The bottom of a delivery robot's cabinet must carry 50 kg of boxes and hold a 4 litre spill, because a battery and drives lie beneath it. It lies on a flat plate with openings of up to 304 x 176 mm. The side walls are 437.6 mm apart, and the back wall is 252 mm behind the drive axle; the gaps to the walls need a soft seal. Two stops on the plate keep it from sliding out, with their faces 395.5 mm ahead of the axle. Staff lift it out through the doors to wash it with disinfectant, and boxes are lifted in over its front edge, under a shelf 179 mm above the plate. 200 a year.

It has to be tight, so it is a pan with no hole in it, not even for a screw: the stops and its own weight hold it. I use 2 mm stainless 304, which stands disinfectant and bridges the openings below.

The pan measures 433.6 x 645 mm, which leaves 2 mm at the side and back walls for a squeezed foam tape. A 20 mm rim gives 430 x 641 x 18 mm inside, or almost 5 litres, and leaves 159 mm to lift boxes in. At 200 a year a drawing die doesn't pay, so the blank is laser cut and all four rims are bent up. They meet corner to corner, down round the bends, and are TIG welded tight. Left sharp from the laser, the rims' top edges would cut the hands that lift the pan out or reach over it with boxes, so after welding they are rounded by 0.5 mm inside and out, the welded corners too. Pickling then takes off the welds' heat tint, and passivating restores their resistance to rust.

CAD program (build123d, mm):

```python
"""Liner floor. A pan with no hole in it, which holds a spill of 5 litres. It lifts out through the doorway for washing, and uncovers battery and drivers."""

from math import radians, sin, sqrt
from build123d import *

FRAME_X = 220
LINER_T = 1.2
LINER_BACK_Y = 252
LINER_FLOOR_T = 2
FLOOR_FRONT_Y = -395
FLOOR_RIM = 20
FLOOR_GAP = 2
FLOOR_WELD_GAP = 0.2
FLOOR_EDGE = 0.5  # round on the rims' top edges, which hands grip and reach over
ON_FLOOR = (Align.CENTER, Align.CENTER, Align.MIN)
SIDES = (1, -1)
LINER_X = FRAME_X - LINER_T
FLOOR_HALF, FLOOR_BACK_Y = LINER_X - FLOOR_GAP, LINER_BACK_Y - FLOOR_GAP


def rim_reach(turn):
    """How far a rim runs on past the pan's flat floor, so many degrees up its bend."""
    return LINER_FLOOR_T * sin(radians(turn)) - FLOOR_WELD_GAP * sqrt(0.5)


def floor_rim(side):
    """One side of the pan, with its bend; its outer face lies on y = 0."""
    t = LINER_FLOOR_T
    bend, half = Location((0, 2 * t, 2 * t)), side / 2 - 2 * t
    with BuildPart() as rim:
        with BuildSketch(Plane.YZ) as section:
            with Locations((2 * t, 2 * t)):
                Circle(2 * t)
                Circle(t, mode=Mode.SUBTRACT)
            Rectangle(2 * t, 2 * t, align=Align.MIN, mode=Mode.INTERSECT)
            with Locations((0, 2 * t)):
                Rectangle(t, FLOOR_RIM - 2 * t, align=Align.MIN)
            fillet(section.vertices().group_by(Axis.Y)[-1], FLOOR_EDGE)
        extrude(amount=half + rim_reach(90), both=True)
        for s in SIDES:
            for turn in (0, 30, 60, 90):
                with BuildSketch(Plane(bend * Rot(-90 - turn, 0, 0))):
                    with Locations((s * (half + rim_reach(turn) + t), 1.5 * t)):
                        Rectangle(2 * t, 2 * t)
            loft(mode=Mode.SUBTRACT)
    return rim.part


# The rims meet corner to corner, from their tops down round the bends, and are TIG welded tight. The beads are left out; their tops are rounded like the rims'
t, length = LINER_FLOOR_T, FLOOR_BACK_Y - FLOOR_FRONT_Y
with BuildPart() as pan:
    with Locations((0, (FLOOR_FRONT_Y + FLOOR_BACK_Y) / 2)):
        Box(2 * FLOOR_HALF - 4 * t, length - 4 * t, t, align=ON_FLOOR)
    for (x, y), turn, side in (((0, FLOOR_FRONT_Y), 0, 2 * FLOOR_HALF), ((0, FLOOR_BACK_Y), 180, 2 * FLOOR_HALF), *[((s * FLOOR_HALF, FLOOR_FRONT_Y + length / 2), s * 90, length) for s in SIDES]):
        add(Location((x, y), turn) * floor_rim(side))

result = pan.part
```
